- Joins a delivery robot's wheel to its driven axle.
- Datum: the axle's shoulder, z = 0, pointing outward. Axle 20 mm with a 6 x 6 x 28 key; shoulder 26 mm in diameter.
- An M16 locknut, 24 mm across flats, clamps against a washer at z 35.
- The wheel rim seats at z 27: bore 76.2 mm, 4 mm thick, four M8 bolts on a 110 mm circle.
- A push-on cap covers the nut: bore 76.4 mm, mouth at z 31, 31 mm deep inside, held by an O-ring 72 x 2.5. Air and water must be able to leave it.
- Torque 108 N m when the wheel stalls; static wheel load 343 N, centred at z 51.
- Rain, mud and washing.
- 240 needed each year.

Torque enters through one key: 108 N m at 10 mm radius is 10.8 kN. On 22 x 2.5 mm of key flank that is 196 MPa, so the hub is steel C45, zinc plated.

Turning suits it. Bore, rim spigot and flange face are cut in one chucking, which keeps the wheel true. The 76 mm spigot centres the rim, then continues outward to carry the cap. Its groove leaves 2.2 mm for the 2.5 mm O-ring, a squeeze of 12%. Inside it a 68 mm pocket gives room for a socket on the locknut.

The flange is 7 mm thick and 128 mm across, tapped M8 right through. Four milled scallops leave an arm at each bolt and take away the metal between. A 4 mm hole through the web vents the cap, but doesn't empty it: at its lowest the hole's edge is 28 mm from the axis and the cap's bore 38.2 mm, so by itself it would leave water up to 10 mm deep. The cap's designer is therefore asked for a 4 mm drain hole through the cap's side wall at z 44, just beyond the spigot's end at z 41; the pocket then empties through it too, whenever the wheel's turning brings it to the bottom. The cap still lacks this hole, so the need to let water out is not yet met; hub and cap must not be made before it is added. The keyway is broached through the full 35 mm.

CAD program (build123d, mm):

```python
"""Hub. Keyed steel flange with four arms, which centres and carries the rim; a hole in its web vents the cap, but drains it only in part."""

from math import cos, radians, sin
from build123d import *

TRACK = 700
RIM_T = 2
RIM_OFFSET = -22
WHEEL_PCD = 110
WEB_Y = TRACK / 2 + RIM_OFFSET - RIM_T  # where the rim bears on the hub
AXLE_D = 20
KEY_W = 6
KEY_TOP = 12.8
HUB_Y = 299
HUB_BOSS_D, HUB_D, HUB_FLANGE, HUB_L = 36, 128, 7, 35
HUB_WAIST, HUB_SCALLOP, HUB_VENT = 42, 100, 4  # radius between the flange's four arms, and of the cuts that part them
SPIGOT_D, SPIGOT_L, NUT_ROOM_D = 76, 14, 68
CAP_GROOVE = (7, 3.3, 2)
ON_FLOOR = (Align.CENTER, Align.CENTER, Align.MIN)
HANGING = (Align.CENTER, Align.CENTER, Align.MAX)


def holes(face, points, d, depth):
    """Round holes into `face`."""
    with Locations(face), Locations(*points):
        Cylinder(d / 2, depth, align=HANGING, mode=Mode.SUBTRACT)


def turned(*points):
    """A body of revolution about z through the points (radius, z)."""
    with BuildSketch(Plane.XZ) as section:
        Polygon(*points, align=None)
    revolve(section.sketch, Axis.Z)


def square(pitch_d):
    """Four points on the diagonals of a pitch circle."""
    return [(pitch_d / 2 * cos(radians(a)), pitch_d / 2 * sin(radians(a))) for a in (45, 135, 225, 315)]


HUB_FACE, VENT_AT = WEB_Y - HUB_Y, (0, -(HUB_BOSS_D + NUT_ROOM_D) / 4)

back, top, (start, width, depth) = HUB_FACE - HUB_FLANGE, HUB_FACE + SPIGOT_L, CAP_GROOVE
bore, boss, room, spigot = AXLE_D / 2, HUB_BOSS_D / 2, NUT_ROOM_D / 2, SPIGOT_D / 2
with BuildPart() as hub:
    turned((bore + 0.6, 0), (boss - 1, 0), (boss, 1), (boss, back - 4), (boss + 4, back),
           (HUB_D / 2 - 1, back), (HUB_D / 2, back + 1), (HUB_D / 2, HUB_FACE - 1), (HUB_D / 2 - 1, HUB_FACE), (spigot, HUB_FACE),
           (spigot, HUB_FACE + start), (spigot - depth, HUB_FACE + start), (spigot - depth, HUB_FACE + start + width),
           (spigot, HUB_FACE + start + width), (spigot, top - 1), (spigot - 1, top), (room, top), (room, HUB_FACE), (boss, HUB_FACE), (boss, HUB_L),
           (bore, HUB_L), (bore, 0.6))
    with PolarLocations(HUB_WAIST + HUB_SCALLOP, 4):
        Cylinder(HUB_SCALLOP, top, align=ON_FLOOR, mode=Mode.SUBTRACT)
    with Locations((0, KEY_TOP / 2, 0)):
        Box(KEY_W, KEY_TOP, HUB_L, align=ON_FLOOR, mode=Mode.SUBTRACT)
    holes(Plane.XY.offset(HUB_FACE), square(WHEEL_PCD), 8, HUB_FLANGE)
    holes(Plane.XY.offset(HUB_FACE), [VENT_AT], HUB_VENT, HUB_FLANGE)

result = hub.part
```
